Rollers that guide an X-ray C-arm sit in pairs. Each stud also carries a small side roller that must stay in line with its track while the fitter shifts the stud to set it. Something has to stop the studs from turning.

What is given:
- Both studs stand 980 mm from the C's centre and 4° apart.
- Each is 20 mm across, with two flats 18 mm apart that point toward that centre.
- Setting moves a stud up to 0.4 mm toward or away from the centre, and less than 0.1 mm sideways.
- The part lies between a hexagon head, 32 mm across flats, and the stud's nut, 30 mm across flats. The stud has 5 mm to spare there.
- Turning moment on a stud: about 5 N m.
- It stays under a cover and can't be painted, as it is clamped.
- 2,400 a year.

Each stud can stop the other from turning if one plate spans both. So the keeper is a flat strip, 102 × 38 mm, with two slots 68.4 mm apart, laser-cut in one pass with nothing to bend or machine.

Each slot is 18.2 mm wide, 0.1 mm clear of each flat, and is tilted by 2° so that it points to the C's centre. It is 21 mm long, which gives the 20 mm stud 0.5 mm either way, 0.1 mm more than the setting needs. More would do harm: while both nuts are loose, the plate can tilt, both studs turn with it, and their side rollers then stand askew to the track. With one stud set 0.4 mm in and the other 0.4 mm out, slots 24 mm long would let the plate tilt by 2.4 mm in 34.2 mm, or 4°. At 21 mm it tilts by 0.9 mm, or 1.5°. The 0.1 mm beside each flat lets a stud turn another 1.3° in its slot, so a side roller can still stand 2.8° askew. The fitter must therefore set both studs first, as a plate held 0.2 mm off its middle would stop a stud at 0.3 mm, then straighten the plate, tighten one nut, and from then on loosen only one at a time: the tight nut holds the plate, and only the 1.3° is left.

The flats are 8.7 mm long, so 5 N m press on their ends with about 570 N. A sheet 2 mm thick takes that and uses less than half of the stud's spare length. At least 7 mm of metal stay round the slots. Stainless 304 needs no coating that could creep under the nut.

The model, in FreeCAD:

```python
"""Stud keeper. Its slots hold the flats of a pair of studs toward the C's centre, and let each slide that way.
The origin lies midway between the studs, on the face toward the hexagon heads; the C's centre is at y = 980."""

import FreeCAD as App
import Part
from FreeCAD import Vector
from math import cos, radians, sin

ROLLER_STUD = 20
STATIONS = (-46, -42, -17, -13, 13, 17, 42, 46)
TRACK_R = 980
STUD_FLATS = 18
SLOT_PLAY = 0.5  # either way along a slot: setting a stud takes 0.4, and more would let the plate tilt
KEEPER_SIZE = (102, 38, 2)


def polar(radius, angle):
    """A point in the plane of the C."""
    return Vector(radius * sin(radians(angle)), -radius * cos(radians(angle)), 0)


def box(width, length, height, radius):
    """A box centred on the Z axis, standing on the XY plane, with rounded upright edges."""
    block = Part.makeBox(width, length, height, Vector(-width / 2, -length / 2, 0))
    upright = [e for e in block.Edges if e.BoundBox.ZLength > height / 2]
    return block.makeFillet(radius, upright)


pair = (STATIONS[1] - STATIONS[0]) / 2
keeper = box(*KEEPER_SIZE, 8)
for a in (-pair, pair):
    opening = box(STUD_FLATS + 0.2, ROLLER_STUD + 2 * SLOT_PLAY, KEEPER_SIZE[2], 3)
    opening.Placement = App.Placement(Vector(0, TRACK_R, 0) + polar(TRACK_R, a), App.Rotation(Vector(0, 0, 1), a))
    keeper = keeper.cut(opening)

result = keeper
Part.show(result)
```
